- Keeps the solder joints under a 24 V circuit board from touching the metal cover below.
- Datum: centre of the cover's floor. The flat floor is 28.6 x 16.5 mm with 1.7 mm corner radii; only its middle 8.6 mm runs on further at both ends.
- Soldered leads end 1.2 mm above the floor, the outermost row at x -13.5. Two plugs hang down to 0.65 mm above it, and two screw heads to 0.6 mm.
- A thermal pad, 7 x 5 mm, centred at (3.1, -4), must touch the bare floor.
- It must stay in place while the cover is offered up from below.
- No mechanical load; up to 70 °C, dry.
- 1,500 a year.

Only a thin layer fits under the plugs and screw heads, and it must lie flat without clips. Self-adhesive polyester (PET) film, 0.2 mm thick, insulates 24 V easily and leaves 0.4 mm under the screw heads.

- The outline is 28 x 16 mm with 1.7 mm corners. That is 0.25 to 0.3 mm inside the floor on each side, so it can be placed by hand without riding up the walls, and it still reaches past the outer row of leads.
- The thermal pad gets a notch 7.8 mm wide, 0.4 clear of it on each side. The notch runs out to the long edge, because a closed window would leave a strip only 1.1 mm wide that tears and curls.

One stroke of a rule die cuts the outline and notch together.

The model, in build123d:

```python
"""Insulating film. Notched for the thermal pad."""

from build123d import *

BRIDGE_CHIP_X, BRIDGE_CHIP_Y, BRIDGE_CHIP = 3.1, -4, (7, 5, 1)
PAD_R = 0.8
FILM_T = 0.2
FILM_L = 28
FILM_W = 16
FILM_R = 1.7
FILM_PLAY = 0.4

with BuildPart() as film:
    with BuildSketch():
        RectangleRounded(FILM_L, FILM_W, FILM_R)
        with Locations((BRIDGE_CHIP_X, BRIDGE_CHIP_Y + BRIDGE_CHIP[1] / 2 + FILM_PLAY)):
            RectangleRounded(BRIDGE_CHIP[0] + 2 * FILM_PLAY, FILM_W, PAD_R + FILM_PLAY, align=(Align.CENTER, Align.MAX), mode=Mode.SUBTRACT)
    extrude(amount=FILM_T)

result = film.part
```
